This pin anchors a robot's spring unit to its cast iron frame. The pull runs between 8.5 and 35 kN over a full stroke, square to the pin, and swings round it as the arm moves.

Take the frame's machined face as zero. Inward there is a 45 H7 bore, 89 mm deep and chamfered 1 mm at its mouth, with a smaller hole behind it for a drift. A set screw with a 7 mm dog point enters the bore at 70 mm depth, 3 mm deep. Outward, a sealed roller bearing of 50 mm bore and 40 mm width sits with its middle at 31 mm. Its inner ring must be clamped by a cap, 62 mm where it touches, with one M10 screw. The pin must never work loose. Hosed down; 300 a year.

The pin is overhung, so bending at the frame's face decides it: 35 kN × 31 mm = 1,085 N m, which gives 121 MPa in the 45 mm section. With a load that pulses at every stroke I want quenched and tempered 42CrMo4, turned and then ground on seat and journal. The shoulders have 1 mm fillets.

The seat is 86 mm long, nearly the whole bore, and 0.08 mm oversize for a press fit. An 8 mm groove in it takes the dog point, so the pin stays put even if the fit should relax.

A 62 mm collar, 11 mm wide, sets the bearing's distance from the frame. The 50 mm journal is 39.5 mm long, half a millimetre shorter than the bearing, so the cap clamps the inner ring against the collar. The end has an M10 thread, 26 mm deep. The collar's rim is painted against the hosing, and so is the inner end, which water reaches through the drift's hole; seat, journal and the collar's two faces stay bare.

The part in build123d (millimetres):

```python
"""Balancer pin, which anchors the spring unit. z runs outward from the pin's inner end; the frame's machined face lies at z = 86."""

import math
from typing import NamedTuple
from build123d import *

UP = (0, 0, 1)
FAR = (0, 1, 0)
FRONT = (1, 0, 0)
EDGE_BREAK = 0.8  # chamfer of turned pieces
PITCH = {3: 0.5, 4: 0.7, 5: 0.8, 6: 1, 8: 1.25, 10: 1.5, 12: 1.75, 16: 2, 20: 2.5, 24: 3}
TAP_DRILL = {3: 2.5, 4: 3.3, 5: 4.2, 6: 5, 8: 6.8, 10: 8.5, 12: 10.2, 16: 14, 20: 17.5}


def facing(at, out):
    """The place at a point whose z axis points along out."""
    return Location(Plane(origin=at, x_dir=UP if out[0] and out[1] else FAR if out[0] else FRONT, z_dir=out))


def spot(place, *point):
    """Where a point of a placed piece lies."""
    return tuple(round(v, 4) for v in (place * Pos(*point)).position)


class Holes(NamedTuple):
    """Like holes from their mouths inward. seat: a spot face or counterbore (diameter, height) that stands on the mouth."""
    spots: tuple
    out: tuple
    d: float
    depth: float
    tapped: bool = False
    through: bool = False
    seat: tuple = ()
    pitch: float = 0
    reamed: bool = False
    point: float = 140

    @property
    def lead(self):
        return self.pitch or PITCH[self.d]

    @property
    def drill(self):
        return self.d if not self.tapped else self.d - self.pitch if self.pitch else TAP_DRILL[self.d]

    @property
    def drilled(self):
        return self.depth + (3 * self.lead if self.tapped and not self.through else 0)

    def places(self, lift=0):
        return [facing(at, self.out) * Pos(0, 0, lift) for at in self.spots]

    def mouths(self, lift=0):
        """Their own mouths, or those of their seats in a face that lies lift higher."""
        return Mouths(tuple(spot(place, 0, 0, 0) for place in self.places(lift)), self.out, self.seat[0] if lift else self.d)


class Mouths(NamedTuple):
    """The edges of like holes or counterbores that are countersunk to break them."""
    spots: tuple
    out: tuple
    d: float


class Turned(NamedTuple):
    """A round piece along z from 0: steps of (diameter, length) outside and inside; a third number is a thread's pitch."""
    outside: tuple
    inside: tuple = ()
    roots: tuple = ()  # (step, radius): a fillet in the shoulder where that outside step begins
    mouths: float = 0  # radius of the bore's two mouths
    cones: tuple = ()  # (step, (at its start, at its end)): that outside step is so much thinner there

    @property
    def length(self):
        return sum(step[1] for step in self.outside)

    def radii(self, metal):
        return dict(self.roots) if metal < 0 else {0: self.mouths, len(self.inside): self.mouths}


def contour(steps, metal, radii, cones=()):
    """The (radius, z) line of the steps with every outer corner chamfered; metal is -1 if it lies inside the line, else 1."""
    def radius(k, part):
        start, end = dict(cones).get(k, (0, 0))
        return (steps[k][0] - start * (1 - part) - end * part) / 2

    points, z = [], 0
    for k, (_, length, *pitch) in enumerate(steps):
        for end, j in ((0, k - 1), (1, k + 1)):
            r = radius(k, end)
            rise = (radius(j, 1 - end) - r) * metal if 0 <= j < len(steps) else math.inf
            c = min(0.75 * pitch[0] if pitch else EDGE_BREAK, rise, length / 3)
            inset = length - c if end else c
            corner = [(r + metal * c, z + end * length), (radius(k, inset / length), z + inset)] if c > 0 else [(r, z + end * length)]
            if radii.get(k + end) and not 0 < rise < math.inf:
                corner = [(r, z + end * length, radii[k + end])]
            points += corner[::-1] if end else corner
        z += length
    return [p for p, before in zip(points, [None, *points]) if before is None or math.dist(p[:2], before[:2]) > 1e-6]


def revolved(points):
    """A section of (radius, z) corners turned about z; a third number rounds its corner."""
    with BuildPart() as part:
        with BuildSketch(Plane.XZ) as section:
            Polygon(*[p[:2] for p in points], align=None)
            for r, z, corner in (p for p in points if len(p) > 2):
                fillet(section.vertices().sort_by_distance((r, z, 0))[0], corner)
        revolve(axis=Axis.Z)
    return part.part


def turned(shape):
    return revolved(contour(shape.outside, -1, shape.radii(-1), shape.cones) + (contour(shape.inside, 1, shape.radii(1)) if shape.inside else [(0, 0), (0, shape.length)])[::-1])


def drill(*patterns):
    """Cuts holes from the piece being built; blind ones end in the drill's point."""
    for holes in patterns:
        r, core = holes.d / 2, holes.drill / 2
        line = [(0, holes.seat[1]), (holes.seat[0] / 2, holes.seat[1]), (holes.seat[0] / 2, 0), (r, 0)] if holes.seat else [(0, 2), (r, 2)]
        line += [(r, -holes.depth)] + ([(core, -holes.depth), (core, -holes.drilled)] if holes.drilled > holes.depth else [])
        tool = revolved([*line, (0, -holes.drilled - (0 if holes.through else core * math.tan(math.radians(90 - holes.point / 2))))][::-1])
        add([place * tool for place in holes.places()], mode=Mode.SUBTRACT)


PIN_SEAT, PIN_STANDOFF = 45, 31  # the frame's bore, and from the frame's face to the middle of the bearing
PIN_GRIP, LONG_GRIP = 64, 86  # length in the bore: of the shorter ROD_PIN, which is not built here, and of this pin
EYE_BORE = 50
EYE_WIDTH = 40
LOCK_GROOVE = (12, 8, 3)
PRESS = 0.08
COLLAR_D, JOURNAL = 62, EYE_WIDTH - 0.5  # the cap clamps the inner ring against the collar


def locked_seat(d, length, undercut=0):
    """A pin's seat with the groove for its lock screw; an undercut before it takes so much of its length."""
    land, width, depth = LOCK_GROOVE
    return (d, land - undercut), (round(d) - 2 * depth, width), (d, length - land - width)


ROD_PIN, BALANCER_PIN_SHAPE = (Turned((*locked_seat(PIN_SEAT + PRESS, grip), (COLLAR_D, PIN_STANDOFF - EYE_WIDTH / 2), (EYE_BORE, JOURNAL)), roots=((3, 1), (4, 1))) for grip in (PIN_GRIP, LONG_GRIP))


def end_thread(shape, d=10, depth=26):
    return Holes(((0, 0, shape.length),), UP, d, depth, tapped=True)


def turned_piece(shape, *holes):
    with BuildPart() as piece:
        add(turned(shape))
        drill(*holes)
    return piece.part


result = turned_piece(BALANCER_PIN_SHAPE, end_thread(BALANCER_PIN_SHAPE))
```
